The grip on one side of a pocket knife fills the space between two metal end pieces, on a flat plate. Datum: handle centre on that plate, x along the handle, y toward its back.

- The end pieces' faces stand at x = ±33.6 and lean 1.5° away from the grip.
- Their outer surface, which the grip must continue, is 3 mm high on the centreline, with an 18 mm crown radius, sides drafted 4° and edges rounded 0.9 mm.
- At x = −33.5, −20.1, 0, 20.1, 33.5 the back is at 6.6, 7.4, 7.6, 6.0, 5.2 and the front at −5.4, −4.6, −6.1, −6.3, −6.0.
- A 2 mm pin at (−1.5, 4.3) spreads to 3 mm at the surface.
- Rivets of 1.6 mm, with heads 2.4 mm across and 0.6 mm high, sit at (−26.6, 0.9) and (27.7, −0.6).
- The plate is 0.76 mm thick. A 2.6 mm hole through it at (−8, 1.4) leaves room for a moulding's gate vestige.

Expect pocket wear, oil, and temperature swings of 30 °C. The knife should stay light. Quantity: 60,000 a year.

Acetal resists oil and wear and is light, and 60,000 a year pays for a mould. The back is flat, the sides have draft, and 3 mm at the crown is a wall that moulds without trouble. The gate goes on the back at (−8, 1.4), where its vestige stands in the plate's hole; it must be trimmed to less than the plate's 0.76 mm.

Heat decides the fits. Over 66.9 mm, acetal grows about 0.2 mm in 30 °C, so I leave 0.15 mm at each end. The holes have 0.2 mm of play on their pins for the same reason: 2.2 mm for the centre pin and 1.8 mm for the rivets.

Each rivet head sits in a recess 2.6 mm across and 0.4 mm deep. That leaves 2.6 mm of plastic under the head to clamp, with the head 0.2 mm proud. The centre pin's hole opens in a cone, 20° a side, to 3 mm at the surface. The spread end then holds the cover down and can be dressed flush.

CAD program (FreeCAD, mm):

```python
"""Near cover."""

import FreeCAD as App
import Part
from FreeCAD import Vector
from math import cos, radians, sin, sqrt, tan

STEP = 6.7
BACK = (5.1, 6.0, 6.6, 7.1, 7.4, 7.6, 7.7, 7.6, 7.3, 6.7, 6.0, 5.5, 5.2, 5.2, 5.2)
FRONT = (-7.0, -6.2, -5.4, -4.8, -4.6, -4.8, -5.2, -6.1, -6.6, -6.5, -6.3, -6.1, -6.0, -6.0, -6.1)
STATIONS = [STEP * (i - len(BACK) // 2) for i in range(len(BACK))]
LENGTH = 92.2
SIDE_T, CROWN_R, SIDE_DRAFT, EDGE_R = 3, 18, 4, 0.9  # section of covers and bolsters
SEAM = 33.6
SEAM_GAP = 0.15
CENTRE, PIN_FLARE = (-1.5, 4.3), 3
PIN_D = 2
PIN_TAPER = 20
RIVETS = ((-26.6, 0.9), (27.7, -0.6))
RIVET_HEAD, RIVET_PROUD = 2.4, 0.2
RIVET_D = 1.6
RIVET_HEAD_H = 0.6
COVER_PLAY = 0.2


def slope(angle):
    return tan(radians(angle))


def off_ridge(at):
    """How far behind a point the crown's ridge runs."""
    x, y = at
    i = round((x - STATIONS[0]) / STEP)
    return (BACK[i] + FRONT[i]) / 2 - y


def crown_z(at):
    return SIDE_T - CROWN_R + sqrt(CROWN_R**2 - off_ridge(at) ** 2)


def flare(at, z, d, taper):
    """A cone that opens upward, by taper degrees a side, and is d across at z."""
    height = d / slope(taper)
    return Part.makeCone(0, d, height, Vector(*at, z - height / 2))


def hole(at, d):
    return Part.makeCylinder(d / 2, 3 * SIDE_T, Vector(*at, -SIDE_T))


def crowned_side():
    """One whole side of the handle. Cover and bolsters are cut from it, so that they run flush."""
    draft = radians(SIDE_DRAFT)
    outward = Vector(0, cos(draft), sin(draft))  # square to the back flank
    upward = Vector(0, -sin(draft), cos(draft))  # along the back flank
    crown_centre = Vector(0, 0, SIDE_T - CROWN_R)
    sections = []
    for x, back, front in zip(STATIONS, BACK, FRONT):
        bottom = Vector(0, (back - front) / 2, 0)

        # The edge's arc touches both the flank and the crown
        across = (bottom - crown_centre).dot(outward) - EDGE_R
        along = sqrt((CROWN_R - EDGE_R) ** 2 - across**2)
        edge_centre = crown_centre + outward * across + upward * along
        radial = (edge_centre - crown_centre).normalize()
        edge_start = edge_centre + outward * EDGE_R
        edge_mid = edge_centre + (outward + radial).normalize() * EDGE_R
        edge_end = edge_centre + radial * EDGE_R

        middle = Vector(x, (back + front) / 2, 0)
        half = (bottom, edge_start, edge_mid, edge_end)
        b0, b1, b2, b3 = [middle + p for p in half]
        f0, f1, f2, f3 = [middle + Vector(0, -p.y, p.z) for p in half]
        curves = [
            Part.LineSegment(f0, b0),
            Part.LineSegment(b0, b1),
            Part.Arc(b1, b2, b3),
            Part.Arc(b3, middle + Vector(0, 0, SIDE_T), f3),
            Part.Arc(f3, f2, f1),
            Part.LineSegment(f1, f0),
        ]
        sections.append(Part.Wire([curve.toShape() for curve in curves]))
    return Part.makeLoft(sections, True, False, False, 8)


def make_near_cover():
    end = SEAM - SEAM_GAP
    span = Part.makeBox(2 * end, LENGTH, LENGTH, Vector(-end, -LENGTH / 2, -LENGTH / 2))
    cover = crowned_side().common(span)
    cover = cover.cut(hole(CENTRE, PIN_D + COVER_PLAY))
    cover = cover.cut(flare(CENTRE, crown_z(CENTRE), PIN_FLARE, PIN_TAPER))
    seat_z = SIDE_T - (RIVET_HEAD_H - RIVET_PROUD)
    for at in RIVETS:
        cover = cover.cut(hole(at, RIVET_D + COVER_PLAY))
        cover = cover.cut(
            Part.makeCylinder((RIVET_HEAD + COVER_PLAY) / 2, SIDE_T, Vector(*at, seat_z))
        )
    return cover


result = make_near_cover()
Part.show(result)
```
